Between the two nylon covers of a waterproof hobby servo, both 40 × 20 mm with 1.5 mm bevelled corners and with joint faces 19.1 mm apart, a middle section must house the motor and carry away up to 3.7 W from it. Measured from the lower joint face and the body's centre, the 17 mm motor's axis lies 8.9 mm toward one end, a 38.3 × 18.3 mm gear plate rests with its underside at 13.6 mm, a circuit board has its top at 2.8 mm, and four 1.8 mm screws pass through on 35 × 15 mm. Each cover enters with a 38.3 × 18.3 mm spigot, ringed by a 0.7 mm seal cord that needs a 0.5 mm gap, 1 mm deep; 20,000 are needed a year, for use in mud and rain.

Heat decides the material: aluminium 6063, which also extrudes well. Everything that runs the full height goes into one section, so each piece is only sawn, faced and recessed at both ends, and anodised.

The motor stands in a 17.3 mm bore, with 1.2 mm of metal between it and the board's room. At the near end the bore would break into the screw slot, so I open it 11 mm wide there and leave no feather edges. The other two screw ports open into the board's room through 1.4 mm mouths, so the die needs no separate 2.2 mm cores. Where the board's room runs out between the motor's wall and the long outer walls, two sharp 29° corners would give the die's core knife edges that chip. I round both to 0.4 mm, like the room's other corners.

Outer walls are 1.4 mm, and 1.35 mm beside the motor. Milling the upper recess to 38.38 × 18.38 mm leaves about 0.8 mm of wall and a ledge for the gear plate. The lower recess, 2.9 mm deep, stops 0.1 mm above the board. The seal rebates leave only 0.32 to 0.35 mm outside the cord, and 0.2 mm or less at their chamfered mouths, so the ends need care in handling.

The model, in CadQuery:

```python
"""Middle case."""

import cadquery as cq

LENGTH, WIDTH, CORNER = 40, 20, 1.5
Z_CASE, Z_COVER = 5.4, 24.5  # the two case joints
OUTPUT_X = -10
SPIGOT_L = 38.3
SPIGOT_W = 18.3
SPIGOT_R = 1.65
SPIGOT_PLAY = 0.04
SCREW_X, SCREW_Y = 35, 15
SCREW_CLEAR = 2.2
GASKET_GAP = 0.5
REBATE_DEPTH = 1
REBATE_LEAD_IN = 0.15
CASE_WALL, PORT_WALL, PORT_MOUTH, DIE_R = 1.4, 1.2, 1.4, 0.4
MOTOR_BORE, MOTOR_RING_WALL, MOTOR_RING_GAP = 17.3, 1.2, 11
CENTRE_X = OUTPUT_X + 10.3
MOTOR_X = CENTRE_X + 8.6
Z_DECK = 19
Z_BOARD = 7.2
BOARD_T = 1
BOARD_PLAY = 0.1


def case_outline(inset=0.0):
    """The body's bevelled rectangle, set in all round."""
    return (
        cq.Sketch()
        .rect(LENGTH - 2 * inset, WIDTH - 2 * inset)
        .vertices()
        .chamfer(CORNER - inset * (2 - 2 ** 0.5))
    )


def spigot_outline(grow=0.0):
    """Outside of the covers' spigots; grown, it is the case's recess or the gasket's rebate."""
    return (
        cq.Sketch()
        .rect(SPIGOT_L + 2 * grow, SPIGOT_W + 2 * grow)
        .vertices()
        .fillet(SPIGOT_R + grow)
    )


def case_extrusion(height):
    """The middle case's extrusion: a room for the board, an open ring for the motor and four screw ports."""
    motor = cq.Workplane("XY", origin=(MOTOR_X, 0, 0))
    board_room = (
        cq.Workplane("XY")
        .placeSketch(case_outline(CASE_WALL))
        .extrude(height)
        .cut(motor.circle(MOTOR_BORE / 2 + MOTOR_RING_WALL).extrude(height))
        .cut(motor.box(LENGTH, WIDTH, height, centered=(False, True, False)))
    )
    for side in (-1, 1):
        # Each port's x axis points out of its mouth, into the room
        port = cq.Workplane(
            cq.Plane(
                origin=(-SCREW_X / 2, side * SCREW_Y / 2, 0),
                xDir=(1, -side, 0),
                normal=(0, 0, 1),
            )
        )
        wall = port.circle(SCREW_CLEAR / 2 + PORT_WALL).extrude(height)
        bore = port.circle(SCREW_CLEAR / 2).extrude(height)
        mouth = port.box(SCREW_CLEAR + PORT_WALL, PORT_MOUTH, height, centered=(False, True, False))
        board_room = board_room.cut(wall).union(bore.union(mouth))
    board_room = board_room.edges("|Z").fillet(DIE_R)

    return (
        cq.Workplane("XY")
        .placeSketch(case_outline())
        .extrude(height)
        .cut(board_room)
        .cut(motor.circle(MOTOR_BORE / 2).extrude(height))
        .cut(motor.box(SCREW_X / 2 - MOTOR_X, MOTOR_RING_GAP, height, centered=(False, True, False)))
        .cut(
            cq.Workplane("XY", origin=(SCREW_X / 2, 0, 0))
            .slot2D(SCREW_Y + SCREW_CLEAR, SCREW_CLEAR, 90)
            .extrude(height)
        )
    )


height = Z_COVER - Z_CASE
case = case_extrusion(height)

# At each end a recess, for the deck above and the board below, and the gasket's rebate with its lead-in
for z, depth in ((height, Z_DECK - Z_COVER), (0, Z_BOARD + BOARD_T + BOARD_PLAY - Z_CASE)):
    end = cq.Workplane("XY", origin=(0, 0, z))
    case = case.cut(end.placeSketch(spigot_outline(SPIGOT_PLAY)).extrude(depth))
    case = case.cut(end.placeSketch(spigot_outline(GASKET_GAP)).extrude(REBATE_DEPTH, both=True))
ends = case.faces("<Z or >Z").vals()
case = case.newObject(
    [edge for end in ends for edge in end.innerWires()[0].Edges()]
).chamfer(REBATE_LEAD_IN)

result = case
```
